- 6.4 million a year: the hard inside of a small free-running roller on a toy car's wheel.
- A soft TPE tyre is moulded over it: 17 mm long, 13.6 mm across in the middle and 10.6 mm at its ends. It must not creep or peel.
- The roller turns in two plastic seats, 2.7 mm in bore, from 9.7 to 12.0 mm either side of its middle.
- Its axis lies 18.2 mm from the wheel's axis, and nothing may stand outside the wheel's 25 mm radius.
- Worst load: 34 N on one roller as the car lands.
- Dust and carpet fibres; no grease.

At this number the core must be one shot with no pin to insert, so the stubs are part of it. I choose polypropylene, a homopolymer that yields at 33 MPa or above: it slides dry, and TPE grades bond to it.

Each stub is 2.4 mm across and 2.3 mm long. The worst landing is on the tyre's end: the load points at the wheel's axis and crosses the roller's own axis 6.6 mm from its middle, so the nearer stub takes 26 N. That acts about 1.25 mm from the stub's root, as the ribs that hold it run flush with the core's end, and it gives 24 MPa. With ribs that stopped 0.5 mm inside the end, the lever would be 1.75 mm and the stress 33 MPa, all that the homopolymer is sure to bear. Polypropylene yields at 25 to 35 MPa, so the weaker grades would barely hold even with flush ribs; hence the homopolymer. Even then the margin is not wide.

The barrel is 9.6 mm across, which leaves the tyre about 0.6 mm at its thin ends. A bead round the middle, 0.4 mm high, keys the tyre endwise. It is also the parting line, and the tyre covers the gate there. The core stands out 1 mm past the tyre at each end, so hard faces rub on the wheel and not soft ones.

Deep pockets from both ends keep the wall beside the bead at 0.7 to 0.9 mm. Two pairs of ribs, equally thick and crossed at right angles, tie each stub to it. A single pair would lie in one plane, and a load square to it would bend it.

The part in OpenSCAD (millimetres):

```openscad
// Roller core.

$fn = 96;

DRAFT = 0.5;  // of the ribs
ROLLER_LENGTH = 17;
CORE_D = 9.6;
CORE_WALL = 0.7;
CORE_END = 1;
STUB_D = 2.4;
STUB_L = 2.3;

r = CORE_D / 2 - CORE_WALL - 0.1;
a = ROLLER_LENGTH / 2 + CORE_END;
eps = 0.01;

// The core's outside: it narrows both ways from a bead that keys the tyre.
module core_barrel() {
    r = CORE_D / 2;
    rotate_extrude()
        polygon([
            [0, -a], [r - 0.1, -a], [r, -1], [r + 0.39, -0.5],
            [r + 0.4, 0],
            [r + 0.39, 0.5], [r, 1], [r - 0.1, a], [0, a]
        ]);
}

// The ring-shaped pocket between the wall and the stub.
module pocket() {
    rotate_extrude()
        polygon([
            [STUB_D / 2 + 0.1, 0.5], [r - 0.1, 0.5],
            [r, a], [r, a + eps],
            [STUB_D / 2, a + eps], [STUB_D / 2, a]
        ]);
}

// A rib across the core, narrowing by the draft on its way up.
module rib() {
    size = [2 * r + 0.6, CORE_WALL + 0.1];
    inset = 2 * a * tan(DRAFT);
    linear_extrude(height = a, scale = [1 - inset / size[0], 1 - inset / size[1]])
        square(size, center = true);
}

module both_ends() {
    children();
    mirror([0, 0, 1]) children();
}

union() {
    difference() {
        core_barrel();
        both_ends() pocket();
    }
    // pockets between two crossed pairs of ribs, and the stub
    both_ends() {
        for (turn = [0, 90]) rotate([0, 0, turn]) rib();
        cylinder(d = STUB_D, h = a + STUB_L);
    }
}
```
